Carry the head of an adjustable floor pedestal, and let it rise and sink 25 mm from mid-setting. The head is a 4 mm steel plate with a 12.4 mm centre hole; at mid-setting its top face is 52.5 mm above the end of the guiding tube, whose bore is 18.4 mm. A nut, M18 x 2.5 and 9 mm high, sits on that tube end. The floor's framework hangs to 16 mm below the plate's top, and a spanner must reach the nut beneath it at every setting. At least 25 mm has to stay in the tube under 22,750 N. Make 800,000 a year.

At this volume I have the stud cold headed from C10C, which also welds well, and its thread rolled. It is 130 mm long: at the top setting 130 - 52.5 - 25 = 52.5 mm remains in the tube.

A flange, 36 mm across and 7 mm thick, carries the plate and gives the weld its seat. A 12 mm spigot centres the plate and ends flush with its top.

Below the flange a 21 mm collar, 7.5 mm long, stops the nut. Its face lies 18.5 mm below the plate's top, so the nut never rises closer than 2.5 mm to the framework.

Between collar and thread is a relief, 15 mm in diameter and 2.5 mm long, that lets the nut run right up to the collar. Its section of 177 mm² sees 129 MPa at 22,750 N. A 1.5 mm chamfer leads the end into the tube. The stud is zinc plated together with its plate.

CAD program (CadQuery, mm):

```python
"""Stud, spigot up. Z = 0 is its lower end; the head plate's top lies at z = 130."""

import cadquery as cq

FLOOR_HEIGHT = 250
TRAVEL = 25  # up and down from the nominal height
COVERING_T = 1.5
CORE_T = 29.5
BACKING_T = 1
PANEL_T = BACKING_T + CORE_T + COVERING_T  # the floor panel, which lies above the head
BASE_T = 2.5
TUBE_L = 160
STUD_D, STUD_PITCH = 18, 2.5  # ISO metric M18
STUD_L, STUD_POINT = 130, 1.5  # over 50 stay in the tube at the top of the range
NECK_D = 15  # a relief lets the nut run up to the collar
FLANGE_D, FLANGE_T = 36, 7  # carries the head plate
COLLAR_D = 21  # stops the nut where a spanner still swings under the framework
SPIGOT_D = 12  # centres the head plate
NUT_H = 9
HEAD_T = 4
STRINGER_T = 2
STRIP_T = 1
GASKET_T = STRINGER_T + STRIP_T  # from the head plate's top to the floor panel
PANEL_Z = FLOOR_HEIGHT - PANEL_T
HEAD_Z = PANEL_Z - GASKET_T  # the head plate's top face
NUT_Z = BASE_T + TUBE_L
COLLAR_L = HEAD_Z - HEAD_T - FLANGE_T - (NUT_Z + NUT_H + TRAVEL)
THREAD_L = STUD_L - HEAD_T - FLANGE_T - COLLAR_L - STUD_PITCH

stud = (
    cq.Workplane("XY")
    .circle(STUD_D / 2)
    .extrude(THREAD_L)
    .edges("<Z")
    .chamfer(STUD_POINT)
    .faces(">Z")
    .workplane()
    .circle(NECK_D / 2)
    .extrude(STUD_PITCH)
    .faces(">Z")
    .workplane()
    .circle(COLLAR_D / 2)
    .extrude(COLLAR_L)
    .faces(">Z")
    .workplane()
    .circle(FLANGE_D / 2)
    .extrude(FLANGE_T)
    .faces(">Z")
    .workplane()
    .circle(SPIGOT_D / 2)
    .extrude(HEAD_T)
)

result = stud
```
